We need the base of a small positioning stage, 300 a year. It sits flat on a metric optical table with M6 threads on a 25 mm grid, and users bolt it down from above with cap screws whose heads are 10 mm across.

Take the centre of its top face as datum. A body 45 mm square stands there, its corners cut back 5.5 mm. Inside is a steel plate, 1 mm above your top face, with four M2 through threads, 5 mm deep, at (±17.7, -12.7) and (±8.4, 19.1). Your part must pull that plate down and clamp the body's 1 mm floor between. The stage runs on 120 V DC and is earthed at that plate; your part must take its earth from there, through bare metal at the seats.

Worst load: 80 N sideways by hand, 18.5 mm above the top face. Room air, often wiped with alcohol. Stay within 70 x 70 mm and 5 mm thick. The whole stage may weigh 200 g and everything else takes about 115 g.

The bolts must clear a 45 mm body and stay within 70 mm, so they go on a 50 mm square. The plate is 60 x 60 mm, which puts the centre of each 6.6 mm hole 5 mm from the edges and just supports a 10 mm head.

It is milled from 6061-T6 and anodised black, except on the body's seat and in the four countersinks. These are masked, since anodising insulates and would cut the flange off from earth. In steel it would weigh about 70 g more and break the mass limit.

At 4 mm thick it takes M2 x 8 countersunk screws from below. The 4.7 mm countersinks let the 4.48 mm heads lie 0.11 mm under the face, so the flange still sits flat. About 3.1 mm of each screw enters the steel plate. Pushed fore and aft, the hand load gives 80 x 18.5 = 1,480 N·mm, or 47 N over the 31.8 mm between the screw rows, shared by two screws. Edges are broken by 0.15 mm.

CAD program (build123d, mm):

```python
"""Flange. The origin is the centre of the underside; the brief's datum, the centre of the top face, is at z = 4."""

from build123d import *

CLEAR = {2: 2.2, 2.5: 2.7, 6: 6.6}
SINK_D = 4.7
EDGE = 0.15  # edge break
FLANGE, FLANGE_T = 60, 4
TABLE_PITCH = 50  # clearance holes over every second of the table holes M6 at 25
REAR_BAR_Y = 19.1
FRAME_SCREWS = [(side * x, y) for x, y in ((17.7, -12.7), (8.4, REAR_BAR_Y)) for side in (-1, 1)]  # clamp flange, body floor and steel plate together

with BuildPart() as flange:
    with BuildSketch():
        Rectangle(FLANGE, FLANGE)
        with GridLocations(TABLE_PITCH, TABLE_PITCH, 2, 2):
            Circle(CLEAR[6] / 2, mode=Mode.SUBTRACT)
    extrude(amount=FLANGE_T)
    chamfer(flange.faces().filter_by(Axis.Z).edges(), EDGE)
    with Locations(*[Location((x, y, 0), (180, 0, 0)) for x, y in FRAME_SCREWS]):
        CounterSinkHole(CLEAR[2] / 2, SINK_D / 2, counter_sink_angle=90)

result = flange.part
```
